A slide pad guides the last extension of a harvester crane. This part holds the pad off the wall of that extension, a rectangular steel tube 120 mm high.

- The back of the pad lies 20 mm from the tube's wall.
- The pad has three pegs for 6 mm holes, evenly spaced on a 42 mm circle. They stand out less than 6 mm.
- The pad's centre is 38 mm from the tube's lower edge, and nothing may stand below that edge.
- The pad pushes squarely toward the wall. The part stays on the tube for life, outdoors.
- 300 a year.

The pad only pushes toward the wall, so a solid round block does the job: the thrust goes straight through it into the tube. I turn it from S355 bar, which welds readily to the tube, and a fillet round the rim holds it. The height is the 20 mm that the pad needs.

A diameter of 60 mm leaves 6 mm of metal outside each peg hole, since the holes reach out to 48 / 2 = 24 mm from the centre. It also stays 8 mm above the tube's lower edge. The three holes are blind and 6 mm deep. That takes the pegs fully and leaves 14 mm of solid steel behind them, so no water gets through to the wall.

CAD program (build123d, mm):

```python
"""Boom cap."""

import math
from functools import cache
from build123d import *

BOOM_CAP = (60, 20)
CAP_HOLES = (6, 42, 6)


def polar(r, angle, about=(0, 0)):
    return (about[0] + r * math.cos(math.radians(angle)), about[1] + r * math.sin(math.radians(angle)))


def circle_of(d, count, start=0, about=(0, 0)):
    return [polar(d / 2, start + 360 * k / count, about) for k in range(count)]


def holes(d, spots, top=0, depth=None):
    """Holes from the level top downward; without a depth, through all."""
    with Locations(*[(*spot[:2], top) for spot in spots]):
        if depth is None:
            Hole(d / 2)
        else:
            Cylinder(d / 2, depth, align=(Align.CENTER, Align.CENTER, Align.MAX), mode=Mode.SUBTRACT)


def rod(d, start, end, mode=Mode.ADD):
    way = Vector(end) - Vector(start)
    with Locations(Plane(start, z_dir=way)):
        Cylinder(d / 2, way.length, align=(Align.CENTER, Align.CENTER, Align.MIN), mode=mode)


@cache
def make_boom_cap():  # holds a slide pad of the extension
    with BuildPart() as piece:
        rod(BOOM_CAP[0], (0, 0, 0), (0, 0, BOOM_CAP[1]))
        holes(CAP_HOLES[0], circle_of(CAP_HOLES[1], 3), BOOM_CAP[1], CAP_HOLES[2])
    return piece.part


result = make_boom_cap()
```
